This is the body of a linear actuator: it joins the rear housing to the front cap, 191 mm apart, and keeps the nut from turning. Distances are from its rear end.

- Housing: 34.5 mm bore over the first 16 mm, to be sealed.
- Bearing carrier inside: 28.9 mm round to 25 mm, with two opposite slots 4.2 mm wide from 17.5 mm on. Three M4 screws enter it radially at 5.5 mm, 120° apart.
- Nut: 28.6 mm round, sweeping 25 to 162 mm, with two opposite grooves 4.5 mm wide, floors 11.5 mm from the axis.
- Buffer: from 162 mm; it needs a rear seat.
- Cap: M30 x 1 spigot, 9 mm long.
- Switch box: M3 screws at 156 and 178 mm, in line with one groove and one M4 screw.
- Vent patch, 7.6 mm: at 159.5 mm, 35° round from the M3 screws, clockwise seen from the cap.

Loads are 2,500 N tension and 2.3 N m. Outside, 42 mm is free. Wheel spray; 10,000 a year.

The nut wants a key along most of the length, so I extrude the tube in 6063-T6 with two ribs in the bore. They are 4 mm wide and reach in to 13 mm from the axis. Turning removes them at both ends, leaving them from 18 to 162 mm. Their rear ends enter the carrier's slots and line up the screw holes; their front ends seat the buffer.

The tube is 35 mm outside and 29 mm inside. The first 16.2 mm is turned to 34.46 mm for the housing, with a groove for a 1.5 mm O-ring, squeezed by 23%. Under that groove the wall is thinnest, 154 mm², and 2,500 N gives 16 MPa.

One M3 hole passes through a rib and gains thread there; the other has the plain 3 mm wall. A 2 mm hole serves the vent. Anodising protects it from spray.

The part in FreeCAD (millimetres):

```python
"""Outer tube, with z = 0 at its rear end. Sizes named _AT, _FROM and _TO count from a point 30 mm behind that end."""

import math

import FreeCAD as App
import Part
from FreeCAD import Vector

STROKE = 127
SLIP = 0.04  # clearance of a pilot in its bore
SEAL_DEPTH = 1.15
SEAL_W = 2
EDGE = 0.5  # lead-in chamfers
BARREL_TO = 46
TUBE_SCREW_AT = 35.5
TUBE_SCREW_ANGLES = (0, 120, 240)
TUBE_SCREW_CLEAR = 4.3
TUBE_D, TUBE_BORE, TUBE_FROM, TUBE_TO = 35, 29, 30, 221
TUBE_SEAT_D, TUBE_SEAT_L = 34.5, BARREL_TO - TUBE_FROM + 0.2  # turned, in the housing
TUBE_SEAL_AT = 41.5
VENT_AT = 189.5
VENT_ANGLE = -35
VENT_HOLE = 2
RIB_W, RIB_R = 4, 13  # two ribs keep the nut from turning
RIB_SLOT_L = 7.5
NUT_AT = 55  # the carrier's rim, on which the nut stops
CAP_THREAD = 30
CAP_SPIGOT = 9
NUT_HEAD_L = 10
ROD_FROM = NUT_AT + NUT_HEAD_L
RIBS_FROM, RIBS_TO = NUT_AT - RIB_SLOT_L + 0.5, ROD_FROM + STROKE
BOX_AT = 197
BOX_SCREWS, BOX_SCREW_D = (-11, 11), 3  # into the tube's wall


def radial_hole(angle, diameter, z):
    """A cutter through the wall on one side, pointing outward."""
    a = math.radians(angle)
    outward = Vector(math.cos(a), math.sin(a), 0)
    return Part.makeCylinder(diameter / 2, 7, outward * (TUBE_D / 2 - 6) + Vector(0, 0, z), outward)


TUBE_L = TUBE_TO - TUBE_FROM
TUBE_BOX_HOLES = [BOX_AT - x - TUBE_FROM for x in BOX_SCREWS]

seat_r = (TUBE_SEAT_D - SLIP) / 2
bore_r = TUBE_BORE / 2
seal_r = TUBE_SEAT_D / 2 - SEAL_DEPTH
seal_z = TUBE_SEAL_AT - TUBE_FROM
cap_z = TUBE_L - CAP_SPIGOT - 1

# half section: radius, z
section = [
    (bore_r + EDGE, 0),
    (seat_r - EDGE, 0),
    (seat_r, EDGE),
    (seat_r, seal_z),
    (seal_r, seal_z),
    (seal_r, seal_z + SEAL_W),
    (seat_r, seal_z + SEAL_W),
    (seat_r, TUBE_SEAT_L),
    (TUBE_D / 2, TUBE_SEAT_L),
    (TUBE_D / 2, TUBE_L),
    (CAP_THREAD / 2, TUBE_L),
    (CAP_THREAD / 2, cap_z),
    (bore_r, cap_z),
    (bore_r, EDGE),
]
points = [Vector(r, 0, z) for r, z in section]
profile = Part.Face(Part.makePolygon(points + points[:1]))
tube = profile.revolve(Vector(0, 0, 0), Vector(0, 0, 1), 360)

# the ribs reach 1 mm into the wall
rib_t = bore_r + 1 - RIB_R
ribs = [
    Part.makeBox(rib_t, RIB_W, RIBS_TO - RIBS_FROM, Vector(x, -RIB_W / 2, RIBS_FROM - TUBE_FROM))
    for x in (RIB_R, -RIB_R - rib_t)
]
tube = tube.multiFuse(ribs).removeSplitter()

holes = [radial_hole(a, TUBE_SCREW_CLEAR, TUBE_SCREW_AT - TUBE_FROM) for a in TUBE_SCREW_ANGLES]
holes += [radial_hole(0, BOX_SCREW_D, z) for z in TUBE_BOX_HOLES]
holes.append(radial_hole(VENT_ANGLE, VENT_HOLE, VENT_AT - TUBE_FROM))
for hole in holes:
    tube = tube.cut(hole)

result = tube
Part.show(result)
```
